Each suspension arm of a small indoor robot is pressed down at its tail by a coil spring. A rod standing on the floor plate passes through the arm and guides that spring.

Heights are from the plate's top face:
- The plate is 4 mm thick, with a 6.6 mm hole under the rod.
- The arm's tail lies between 31 and 56 mm, and has a 15 mm hole round the rod. It swings 5 degrees up and 4.1 down about a pivot 145 mm away, level with its mid-height.
- The spring, 22 mm inside, ends at 96 mm under a cap. The cap's spigot reaches 17 mm down inside the spring and sits on the rod; a 6.6 mm hole runs through it.
- The rod also carries a rubber buffer above the arm and one below.
- Pull on the rod: up to 200 N.

The yearly need is 400.

With the cap's flange at 96 mm and a 17 mm spigot, the rod ends at 79 mm. That is its whole length.

Its diameter follows from the swinging arm. At 5 degrees the hole shifts by 145 × (1 − cos 5°) = 0.6 mm, and its ends tilt by 12.5 × sin 5° = 1.1 mm. A 10 mm rod leaves 2.5 mm all round, so the arm never rubs.

Both ends have an M6 thread 13 mm deep, for one screw up through the plate and one down through the cap. Across the thread about 50 mm² of steel remains, and 200 N gives 4 MPa.

It is turned from free-cutting steel bar, zinc plated against wet floors, with 0.5 mm chamfers that let the buffers slide on.

CAD program (OpenSCAD, mm):

```openscad
// Spring rod.

$fn = 96;

PLATE_Z = 28;
PLATE_T = 4;
FLOOR = PLATE_Z + PLATE_T;
CASTER_H = 88;
ARM_H = 25;
PIVOT_Z = CASTER_H - ARM_H / 2;
SPRING_FITTED = 40;
ROD_D = 10;
CAP = [32, 3, 21, 17];
PITCH = [[3, 0.5], [4, 0.7], [5, 0.8], [6, 1], [8, 1.25]];
eps = 0.01;

// A blind thread up from z = 0; the drill goes three pitches deeper.
module tapped(d, depth) {
    pitch = lookup(d, PITCH);
    core = (d - pitch) / 2;
    bottom = depth + 3 * pitch;
    rotate_extrude()
        polygon([
            [0, -eps], [d / 2, -eps], [d / 2, depth],
            [core, depth], [core, bottom], [0, bottom + core / tan(59)]
        ]);
}

ARM_TOP = PIVOT_Z + ARM_H / 2;
ROD_THREAD = 13;
LEAD_IN = 0.5;
SPRING_TOP = ARM_TOP + SPRING_FITTED;
ROD_L = SPRING_TOP - CAP[3] - FLOOR;
d = ROD_D;
length = ROD_L;
thread = 6;
depth = ROD_THREAD;

module bar() {
    rotate_extrude()
        polygon([
            [0, 0], [d / 2 - LEAD_IN, 0], [d / 2, LEAD_IN],
            [d / 2, length - LEAD_IN], [d / 2 - LEAD_IN, length], [0, length]
        ]);
}

difference() {
    bar();
    tapped(thread, depth);
    translate([0, 0, length])
        rotate([180, 0, 0])
            tapped(thread, depth);
}
```
